Closes one end of a hydraulic oil tank; the same part should serve both ends.

The tank's shell is a folded U of 6 mm steel sheet, 680 mm wide and 680 mm high outside, with 12 mm outside radii at its two lower corners. A flat top is welded on afterwards, level with the shell's upper edges. On one side a sheet cover stands 28 mm beyond the shell's end, and the tank must not touch it.

The part holds back oil up to 680 mm deep, at 870 kg/m³, and has to stay oil-tight for years on a shaking tracked machine. Needed: 60 a year.

Oil 680 mm deep presses with only 5.8 kPa at the bottom, so stiffness matters more than strength. With that pressure taken over the whole plate, and the edges as hinged, a 6 mm plate sees 0.287 x 0.0058 x 680² / 6² = 21 MPa and bulges about 1.2 mm. At half the thickness the same sum gives nearly 10 mm. That is too much, because a plate that bulges by more than half its thickness also stretches, and so stiffens. But some 3 mm would remain even with the edges held from drawing in, and that would work the corner welds every time the oil surges.

So it is a plain 6 mm S235 plate, laser cut, in the same thickness as the shell, which makes the weld even. The outline is the shell's own: 680 x 680 mm with 12 mm radii at the lower corners. It covers the shell's end instead of fitting inside, so the seam is open to the welder from outside. The outline is symmetrical, and one cutting program serves both ends.

The model, in OpenSCAD:

```openscad
// Tank side, drawn flat: X runs across the shell's width and Y upward. The origin is the machine's, so the outline's lower corner lies at (460, 540).

$fn = 96;

tank_x = [460, 1140];
tank_z = [540, 1220];
tank_t = 6;

module outline() {
    r = 2 * tank_t;
    hull() {
        for (x = [tank_x[0] + r, tank_x[1] - r])
            translate([x, tank_z[0] + r])
                circle(r);
        translate([tank_x[0], tank_z[0] + r])
            square([tank_x[1] - tank_x[0], tank_z[1] - tank_z[0] - r]);
    }
}

linear_extrude(tank_t)
    outline();
```
